We need the fore-and-aft member for each side of a contest robot's base, two a year. It stands between two end rails whose facing sides are 730 mm apart. Measured from the rear one, three cross rails butt on its inner side at 185, 315 and 545 mm. All these neighbours are 20 mm square slotted profile, level with it, and the cross rails have an M5 thread 14 mm deep in each end.

The middle cross rail can press down with 100 N when the robot lands off a bump; the other two act as supports. Bumpers, a stop button and short posts are fixed to the top and outer sides, and the team moves them now and then. It is used indoors.

Fittings that move call for a slot along every face, so I use the same 20 x 20 mm profile in 6063-T6, sawn to 730 mm. The ends stay plain, because angle brackets in the slots can hold the corners.

Each cross rail is held by one M5 screw through this rail into its threaded end. The hole is 5.5 mm, with a 9 mm counterbore 6.4 mm deep. That takes the head past the slot's thin lips and down to the solid core. With 13.6 mm left under the head, an M5 x 25 screw reaches 11.4 mm into the thread.

The 100 N acts 130 mm from one support and 230 mm from the other: 100 x 130 x 230 / 360 = 8.3 N m. With a section modulus of about 600 mm³ the stress is about 14 MPa. The screw holes run sideways through the middle of the height, where this bending stresses the metal least.

The part in build123d (millimetres):

```python
"""Side rail."""

import math
from functools import cache
from build123d import *

X, Y, Z = Vector(1, 0, 0), Vector(0, 1, 0), Vector(0, 0, 1)
SIDES = (-1, 1)
UP = (Align.CENTER, Align.CENTER, Align.MIN)


def sin(degrees):
    return math.sin(math.radians(degrees))


def cos(degrees):
    return math.cos(math.radians(degrees))


def tan(degrees):
    return math.tan(math.radians(degrees))


CLEAR = {2.9: 3.4, 3: 3.4, 4: 4.5, 5: 5.5, 6: 6.6, 6.35: 6.8}
CORE_SINK = 9
PLATE = 3
DISC_H = 20
P = 20
HALF = P / 2
SLOT, LIP, SLOT_WIDE, SLOT_KNEE, CORE, BORE = 6, 1.2, 13.4, 2.3, 7.2, 4.2
END_TAP = 14
SINK_DEEP = HALF - CORE / 2  # a through bolt's head bears on the core, not on the lips
SEAT_D = 5.2  # a hole across the core takes the tip of a screw, and so fixes the place of a joint along the slot
RAIL_Z = 120
RAIL_LOW, RAIL_TOP = RAIL_Z - HALF, RAIL_Z + HALF
FRAME = 375  # middle to the centre line of the outer rails
INSIDE = FRAME - HALF
CROSS_Y = 180
CHEEK_X = (217, 336)
HANGER_T, END_PLAY = 10, 0.2
HANGER_X = (CHEEK_X[0] - END_PLAY - HANGER_T / 2, CHEEK_X[1] + END_PLAY + HANGER_T / 2)
INNER_POST_X = 220
CORNER_POST_L, STUB_POST_L = 110, 90
DIAGONAL = math.hypot(FRAME - INNER_POST_X, FRAME - CROSS_Y)
DIAGONAL_OVER = 12
PANEL_POST_S, PANEL_POST_L = 30, 210
STACK_X, STACK_Y = 190, 50
GUIDE_X, GUIDE_Y = 72, 80  # the four posts round a stack
LEAN = 28
MIDDLE_DECK_Z = 385
SIDE_DECK = (STACK_X + DISC_H / 2 * sin(LEAN), 533)
MID_Y = STACK_Y - GUIDE_Y - P
TOWER_TOP = 913
MAST_X, MAST_TOP = 85, 925
STRUT_FOOT_X, STRUT_U, STRUT_OVER = 350, 104, 52
CAMERA_BAR_Z = 700
HOOP_X = 151
HOOP_LEGS = 98
ARM_W = -PLATE - HALF
MID_V = MID_Y - STACK_Y
FRONT_V = P + CROSS_Y - STACK_Y
REAR_ARM_U, MID_ARM_U, FRONT_ARM_U = (-146, 100), (-158, 116), (-112, 174)
FRONT_POST_U = 75
DECK_PINS = {MID_V: (54,), FRONT_V: (104,)}
LAUNCH_PINS = {MID_V: (22,), FRONT_V: (130, 162)}
LANE_H = 25
FLY_H = 20


def deck_u(x, w=ARM_W):
    """Where an upright at x meets a side launcher, w above its deck."""
    return (x - SIDE_DECK[0] + w * sin(LEAN)) / cos(LEAN)


def deck_x(u, w=ARM_W):
    return SIDE_DECK[0] + u * cos(LEAN) - w * sin(LEAN)


def deck_z(x, w=ARM_W):
    return SIDE_DECK[1] + (x - SIDE_DECK[0]) * tan(LEAN) + w / cos(LEAN)


POST_X = {"middle": GUIDE_X, "inner": STACK_X - GUIDE_X, "outer": STACK_X + GUIDE_X}
FRONT_POST_X = deck_x(FRONT_POST_U)
REAR_GUIDE_Z = {"middle": RAIL_LOW, "inner": round(deck_z(POST_X["inner"])) - 14, "outer": round(deck_z(POST_X["outer"])) - 14}
FRONT_GUIDE_Z = {"middle": MIDDLE_DECK_Z + LANE_H, "inner": round(deck_z(POST_X["inner"], LANE_H)), "outer": round(deck_z(POST_X["outer"], FLY_H + 5))}
STRUT_RUN = Vector(deck_x(STRUT_U) - STRUT_FOOT_X, 0, deck_z(deck_x(STRUT_U)) - RAIL_Z)
ROD_X = [HOOP_X + side * HOOP_LEGS / 2 for side in SIDES]


def bosses(points, way, d, length, mode=Mode.ADD):
    with Locations(*[Plane(Vector(point), z_dir=way) for point in points]):
        Cylinder(d / 2, length, align=UP, mode=mode)


def holes(points, way, d, depth):
    bosses(points, way, d, depth, Mode.SUBTRACT)


@cache
def profile_section():
    groove = [(SLOT / 2, HALF + 1), (SLOT / 2, HALF - LIP), (SLOT_WIDE / 2, HALF - LIP), (SLOT_WIDE / 2, HALF - SLOT_KNEE),
              (SLOT_WIDE / 2 - HALF + SLOT_KNEE + CORE / 2, CORE / 2)]
    with BuildSketch() as section:
        RectangleRounded(P, P, 1)
        with PolarLocations(0, 4):
            Polygon(*groove[::-1], *[(-x, y) for x, y in groove], align=None, mode=Mode.SUBTRACT)
        Circle(BORE / 2, mode=Mode.SUBTRACT)
    return section.sketch


def cut_list(length, front=(), back=(), side=(), seats=(), side_seats=(), taps=(), mitre=(0, 0)):
    """A length of profile along z: bolt holes counterbored from +x (front), -x (back) or -y (side), seats along x or y (side), tapped ends, mitres about y."""
    return {"length": length, "bolts": [(way, z) for way, row in ((X, front), (-X, back), (-Y, side)) for z in row],
            "seats": [(way, z) for way, row in ((X, seats), (Y, side_seats)) for z in row], "taps": list(taps), "mitre": mitre}


HANGER_BOLTS = [INSIDE + side * x for side in SIDES for x in HANGER_X]
LEVEL_ARM_Z = MIDDLE_DECK_Z + ARM_W
ARM_PINS = {v: (*DECK_PINS[v], *LAUNCH_PINS[v]) for v in (MID_V, FRONT_V)}
RAILS = {
    "End rail": cut_list(2 * FRAME + P),
    "Side rail": cut_list(2 * INSIDE, front=[INSIDE + y for y in (-CROSS_Y, MID_Y, CROSS_Y)]),
    "Rear cross rail": cut_list(2 * INSIDE, front=HANGER_BOLTS, back=[INSIDE + side * MAST_X for side in SIDES], taps=("start", "end")),
    "Front cross rail": cut_list(2 * INSIDE, front=HANGER_BOLTS, back=[INSIDE + x for x in (-FRONT_POST_X, -FRONT_POST_U, FRONT_POST_X)], taps=("start", "end")),
    "Middle rail": cut_list(2 * INSIDE, side_seats=[INSIDE + side * GUIDE_X for side in SIDES], taps=("start", "end")),
    "Corner post": cut_list(CORNER_POST_L, taps=("end",)),
    "Stub post": cut_list(STUB_POST_L),
    "Diagonal bar": cut_list(round(DIAGONAL) + 2 * DIAGONAL_OVER, front=[DIAGONAL_OVER, DIAGONAL_OVER + DIAGONAL], back=[DIAGONAL_OVER + PANEL_POST_S]),
    "Panel post": cut_list(PANEL_POST_L, taps=("start",)),
    "Mast": cut_list(MAST_TOP - RAIL_TOP, front=[z - RAIL_TOP for z in (LEVEL_ARM_Z, deck_z(MAST_X))], taps=("start",)),
    "Tower post": cut_list(TOWER_TOP - RAIL_LOW, front=[HALF], seats=[z - RAIL_LOW for z in (LEVEL_ARM_Z, deck_z(GUIDE_X))], taps=("end",)),
    **{f"{which.title()} rear guide": cut_list(TOWER_TOP - REAR_GUIDE_Z[which], side_seats=[deck_z(POST_X[which]) - REAR_GUIDE_Z[which]], taps=("end",)) for which in ("inner", "outer")},
    **{f"{which.title()} front guide": cut_list(TOWER_TOP - foot, side_seats=[CAMERA_BAR_Z - foot], taps=("end",), mitre=(0 if which == "middle" else LEAN, 0)) for which, foot in FRONT_GUIDE_Z.items()},
    "Side front post": cut_list(round(deck_z(FRONT_POST_X, -PLATE - 1)) - RAIL_TOP, side_seats=[deck_z(FRONT_POST_X) - RAIL_TOP], taps=("start",), mitre=(0, LEAN)),
    "Middle front post": cut_list(MIDDLE_DECK_Z - PLATE - 1 - RAIL_TOP, side_seats=[LEVEL_ARM_Z - RAIL_TOP], taps=("start",)),
    "Strut": cut_list(round(STRUT_RUN.length) + HALF + STRUT_OVER, front=[HALF], seats=[HALF + STRUT_RUN.length]),
    "Rear arm": cut_list(REAR_ARM_U[1] - REAR_ARM_U[0], seats=[deck_u(MAST_X) - REAR_ARM_U[0]]),
    "Middle arm": cut_list(MID_ARM_U[1] - MID_ARM_U[0], front=[u - MID_ARM_U[0] for u in (*map(deck_u, POST_X.values()), STRUT_U)], side_seats=[u - MID_ARM_U[0] for u in ARM_PINS[MID_V]]),
    "Front arm": cut_list(FRONT_ARM_U[1] - FRONT_ARM_U[0], front=[FRONT_POST_U - FRONT_ARM_U[0]], side_seats=[u - FRONT_ARM_U[0] for u in ARM_PINS[FRONT_V]]),
    "Mast bar": cut_list(2 * MAST_X + P, seats=[HALF, HALF + 2 * MAST_X]),
    "Tower bar": cut_list(2 * GUIDE_X + P, front=[HALF, HALF + 2 * GUIDE_X], side_seats=[HALF + GUIDE_X + u for u in ARM_PINS[MID_V]]),
    "Camera bar": cut_list(2 * POST_X["outer"] + P, front=[POST_X["outer"] + HALF + side * x for side in SIDES for x in POST_X.values()],
                           side=[POST_X["outer"] + HALF + x for x in ROD_X]),
}


def profile(length, bolts, seats, taps, mitre):
    with BuildPart() as part:
        extrude(profile_section().moved(Pos(0, 0, -P)), amount=length + 2 * P)
        split(bisect_by=Plane((0, 0, 0), z_dir=(-sin(mitre[0]), 0, cos(mitre[0]))), keep=Keep.TOP)
        split(bisect_by=Plane((0, 0, length), z_dir=(-sin(mitre[1]), 0, cos(mitre[1]))), keep=Keep.BOTTOM)
        for way, z in bolts:
            holes([way * HALF + Z * z], -way, CLEAR[5], P)
            holes([way * HALF + Z * z], -way, CORE_SINK, SINK_DEEP)
        for way, z in seats:
            holes([way * HALF + Z * z], -way, SEAT_D, P)
        if "start" in taps:
            holes([(0, 0, 0)], Z, 5, END_TAP)
        if "end" in taps:
            holes([(0, 0, length)], -Z, 5, END_TAP)
    return part.part


result = profile(**RAILS['Side rail'])
```
